This part carries the 58 kg battery inside the body of a driverless truck, and ties the body's walls together at that height. We build 150 a year.

Measure x from the truck's centre line and y from the rear face of the front wall. The side walls' inner faces are at x = ±382, and the rear bulkhead's face is at y = 175. The battery slides in sideways on two plastic strips, each 750 x 30 x 6, centred at y = 22 and y = 152. Each strip is held by M5 countersunk screws at x = -220, 0 and 220. The battery's feet take M6 screws at x = ±343 on the same two lines, from above. Two 8 mm charging leads come up through a 40 mm grommet at (352, 103). Allow for 3 g over door sills.

Both strips run 22 or 23 mm from a wall, so the battery's weight goes almost straight into the walls and the plate hardly bends. At 3 g each strip carries 58 x 9.81 x 3/2 = 850 N over 750 mm.

I use 6 mm S235, laser-cut to 764 x 175 and welded to the walls around it. That thickness gives the M6 screws one diameter of thread, so strips and feet screw into the plate itself. The threads are cut after welding, when the plate has finished moving.

The middle carries nothing. Three windows of 150 x 90 take out 1.8 kg and leave 50 mm webs between them to tie front and rear. They end 5 mm short of the strips, which stay supported over their full width. The grommet's hole leaves 10 mm of plate toward the side wall.

CAD program (FreeCAD, mm):

```python
"""Battery tray.

Here y runs from the truck's nose, so every y is 277 more than in the brief. The plate's underside is at z = 0."""

import FreeCAD as App
import Part
from FreeCAD import Vector

HALF_W = 390
COVER_T = 2
WALL_T = 6
INNER_X = HALF_W - COVER_T - WALL_T  # inside of the side walls
FRONT_WALL_Y = 271
BULKHEAD_Y = 452
BATTERY_Y = 364
BATTERY_SCREWS = (686, 130)
SLIDE_SCREWS = (-220, 0, 220)
CHARGE_HOLE = (352, 380)
LARGE_HOLE = 40
SIDES = (-1, 1)


def window(x, y, length, width, radius):
    """A block with rounded corners about (x, y), as thick as the plate."""
    block = Part.makeBox(length, width, WALL_T, Vector(x - length / 2, y - width / 2, 0))
    return block.makeFillet(radius, [e for e in block.Edges if e.BoundBox.ZLength > WALL_T / 2])


def holes(d, *points):
    """Cylinders for round holes through the plate."""
    return [Part.makeCylinder(d / 2, WALL_T, Vector(x, y, 0)) for x, y in points]


def grid(middle, pitch):
    """The corners of a rectangle about middle."""
    return [(middle[0] + i * pitch[0] / 2, middle[1] + k * pitch[1] / 2) for i in SIDES for k in SIDES]


SLIDES = [BATTERY_Y + side * BATTERY_SCREWS[1] / 2 for side in SIDES]

front_y = FRONT_WALL_Y + WALL_T
tray = Part.makeBox(2 * INNER_X, BULKHEAD_Y - front_y, WALL_T, Vector(-INNER_X, front_y, 0))

cuts = [window(x, BATTERY_Y, 150, 90, 25) for x in (-200, 0, 200)]
cuts += holes(LARGE_HOLE, CHARGE_HOLE)
cuts += holes(6, *grid((0, BATTERY_Y), BATTERY_SCREWS))  # M6
cuts += holes(5, *[(x, y) for x in SLIDE_SCREWS for y in SLIDES])  # M5

result = tray.cut(cuts)
Part.show(result)
```
